Wanted: the wheel that takes the drive into the last idler of a servo. Let z = 0 be its underside.

It sits on a pinion with 12 teeth, module 0.4, 20°, shift +0.4. Over the wheel's seat, from z = 0 to 2.2, those teeth are turned down to 5.40 mm across; below it they stand at their full 5.9 mm. The wheel must never turn on the pinion.

It is driven 4:1 by another 12-tooth pinion, module 0.3, 20°, shift +0.4, at 9.0 mm centres. Stall torque is 0.73 N·m and top speed 252 rpm.

Other gears pass at z = −0.25, a bush face lies at z = 2.25, and the housing allows a radius of 7.6 mm. It runs in grease. Quantity: 10,000 a year.

The ratio gives 48 teeth, and standard centres with a +0.4 pinion give a shift of −0.4. The tips are then 14.76 mm across, 0.22 mm inside the housing.

The wheel uses the full 2.2 mm of seat. Tooth force is 0.73 / 0.0072 = 101 N. With about 10% for friction, the mating pinion sees 111 / (2.2 × 0.3 × 0.33) = 510 MPa at its roots. A thinner wheel would raise that in proportion.

A round press fit would have to hold 0.73 N·m by friction alone. I broach a 12-toothed hole instead. It grips the turned tips by 0.005 mm a side, and the flanks carry the torque. It stays clear of the pinion's root fillets, and a small countersink on the underside leads the pinion in.

The blank is turned from 420 stainless bar, broached while soft, hobbed and hardened.

The part in build123d (millimetres):

```python
"""Third wheel."""

import math
from build123d import *

STAGE_1 = (0.3, 10, 50)
STAGE_3 = (0.3, 12, 48)
STAGE_4 = (0.4, 12, 43)
PRESSURE_ANGLE, SHIFT, THINNING = 20, 0.4, 0.03  # pinions +SHIFT, wheels -SHIFT; thinning in modules
WHEEL_1_THINNING = 0.15  # for the servo's first wheel only; this one takes THINNING
WHEEL_3_T = 2.2
STUB_LARGE_D = 5.4
STUB_GRIP = 0.005
STUB_CLEAR = 0.02
STUB_EDGE = 0.15


def polar(radius, degrees):
    return radius * math.cos(math.radians(degrees)), radius * math.sin(math.radians(degrees))


def tip_d(module, teeth, shift):
    return module * (teeth + 2 + 2 * shift)


def root_d(module, teeth, shift):
    return module * (teeth - 2.5 + 2 * shift)


def pinion_of(stage):
    return stage[0], stage[1], SHIFT


def wheel_of(stage):
    return stage[0], stage[2], -SHIFT


def thinning(gear):
    return WHEEL_1_THINNING if gear == wheel_of(STAGE_1) else THINNING


def half_tooth(gear, radius):
    """Half the angle that an involute tooth covers at this radius."""
    module, teeth, shift = gear
    alpha = math.radians(PRESSURE_ANGLE)
    there = math.acos(min(1, module * teeth / 2 * math.cos(alpha) / radius))
    at_pitch = (math.pi / 2 + 2 * shift * math.tan(alpha) - thinning(gear)) / teeth
    return math.degrees(at_pitch + math.tan(alpha) - alpha - math.tan(there) + there)


def form_r(gear):
    """The radius at which the root fillet ends and the involute begins."""
    module, teeth, shift = gear
    alpha, pitch_r = math.radians(PRESSURE_ANGLE), module * teeth / 2
    return math.hypot(pitch_r * math.cos(alpha), max(0, pitch_r * math.sin(alpha) - (1 - shift) * module / math.sin(alpha)))


def gear_outline(gear):
    """Spur teeth with fully rounded roots, the first on +X."""
    root, start, tip, pitch = root_d(*gear) / 2, form_r(gear), tip_d(*gear) / 2, 360 / gear[1]
    flank = [(r, half_tooth(gear, r)) for r in (start, (2 * start + tip) / 3, tip)]
    foot, land = flank[0][1], flank[-1][1]
    edges = []
    for turn in (k * pitch for k in range(gear[1])):
        for side in (-1, 1):
            edges.append(Edge.make_three_point_arc(*(polar(r, turn + side * a) for r, a in flank)))
        edges.append(Edge.make_three_point_arc(*(polar(tip, turn + a) for a in (-land, 0, land))))
        edges.append(Edge.make_three_point_arc(polar(start, turn + foot), polar(root, turn + pitch / 2), polar(start, turn + pitch - foot)))
    return Face(Wire(edges))


def star(teeth, flank):
    """Corners of straight-sided teeth, from one flank's (radius, half angle) rows, root first."""
    tooth = [(r, -a) for r, a in flank] + flank[::-1]
    return [polar(r, k * 360 / teeth + a) for k in range(teeth) for r, a in tooth]


def wheel_hole_d(stage):
    """Across the inner teeth of a wheel's hole, which stop short of the pinion's root fillets."""
    return 2 * (form_r(pinion_of(stage)) + STUB_CLEAR)


def wheel_hole(stage, stub_d):
    """The broached hole that grips a pinion's stub teeth on their turned tips, and is driven by their flanks."""
    gear = pinion_of(stage)
    inner, tip = wheel_hole_d(stage) / 2, stub_d / 2 - STUB_GRIP
    return star(gear[1], [(r, half_tooth(gear, r)) for r in (inner, (2 * inner + tip) / 3, tip)] + [(tip, half_tooth(gear, tip) / 3)])


def turned(*profile):
    """A half section through the Z axis, from (diameter, z) corners."""
    return Plane.XZ * Face(Wire.make_polygon([(d / 2, z) for d, z in profile]))


def hole_lead_in(stage, z, inward):
    """Half section of the countersink on the side of a wheel from which its pinion is pressed in."""
    d = wheel_hole_d(stage) + 2 * STUB_EDGE
    return turned((0, z), (d, z), (d - 1, z + inward / 2), (0, z + inward / 2))


stage = STAGE_3
thickness = WHEEL_3_T
next_stage = STAGE_4
stub_d = STUB_LARGE_D
inward = 1

with BuildPart() as wheel:
    extrude(gear_outline(wheel_of(stage)), thickness, dir=(0, 0, 1))
    with BuildSketch():
        Polygon(*wheel_hole(next_stage, stub_d), align=None)
    extrude(amount=thickness, mode=Mode.SUBTRACT)
    revolve(hole_lead_in(next_stage, 0 if inward > 0 else thickness, inward), Axis.Z, mode=Mode.SUBTRACT)

result = wheel.part
```
